A hydraulic cylinder hangs in the window of a shear's side frame, and this piece ties it to the frame's outside. The frame's edge takes the thrust; the tilt comes here. Heights run down from the window's top edge.

- Window: 194 mm wide, 300 mm high.
- Six M20 bolts: 120 mm each side of the centreline, at heights 22, 112 and 202 mm. The cylinder is pushed against the edge before tightening.
- Two 12 mm ribs are welded to the inner side, 69 to 81 mm off the centreline, at heights 21 to 233 mm. They end 1.5 mm short of the frame's outer face.
- On the centreline, a 32 mm oil neck passes at height 22, and a breather with a 13 mm hexagon must be reached at 212.
- Tilting moment: 15 kNm at worst, top bolts pulling about 20 kN each; 15 kN downward between cuts.
- 200 a year.

Welding will pull the plate out of flat, so the faces that meet the frame have to be machined afterwards. It is laser-cut from 25 mm S355, 275 by 280 mm with clipped corners, then faced and drilled.

The wings finish at 20 mm. Between them a pad 184 mm wide stays 1.5 mm thicker, 5 mm inside the window's edges, so the cutter never meets the weld beads. The plate's top laps 5 mm over the window's edge and is faced level with the wings.

At the rib, a top bolt's 20 kN acts on a 39 mm lever. Over 72 mm of plate 21.5 mm thick, that gives about 141 N/mm².

The 24 mm bolt holes leave play for setting the cylinder against the edge. The neck gets a 40 mm hole, and the breather a 30 mm one that admits a socket.

The model, in build123d:

```python
"""Mounting plate. The wings' faced seats are on z = 0."""

from build123d import *

PORT_Y = 22
VENT_Y = 212
THICK = 20
PLATE_Y = -5
PLATE_L = 275
PLATE_W = 280
PLATE_CLIP = 15
WING_Z, SKIM = 92, 1.5  # the wings are faced after welding, in one set-up with the closed end
PAD_Y = 5  # the plate's end laps over the window's edge, and is faced level with the wings up to here
BOLT_D, BOLT_PITCH, BOLT_ROWS = 24, 90, 240  # ISO 273 coarse for M20: the play lets the closed end be set on the frame
NECK_HOLE, VENT_HOLE = 40, 30
BOLTS = [(PORT_Y + i * BOLT_PITCH, side * BOLT_ROWS / 2) for side in (1, -1) for i in range(3)]

with BuildPart() as plate:
    with BuildSketch() as outline:
        with Locations((PLATE_Y + PLATE_L / 2, 0)):
            Rectangle(PLATE_L, PLATE_W)
        chamfer(outline.vertices(), PLATE_CLIP)
    extrude(amount=THICK)
    with BuildSketch(), Locations((PAD_Y, 0)):
        Rectangle(PLATE_Y + PLATE_L - PAD_Y, 2 * WING_Z, align=(Align.MIN, Align.CENTER))
    extrude(amount=-SKIM)
    with Locations((0, 0, THICK)):
        with Locations(*BOLTS):
            Hole(BOLT_D / 2)
        with Locations((PORT_Y, 0)):
            Hole(NECK_HOLE / 2)
        with Locations((VENT_Y, 0)):
            Hole(VENT_HOLE / 2)

result = plate.part
```
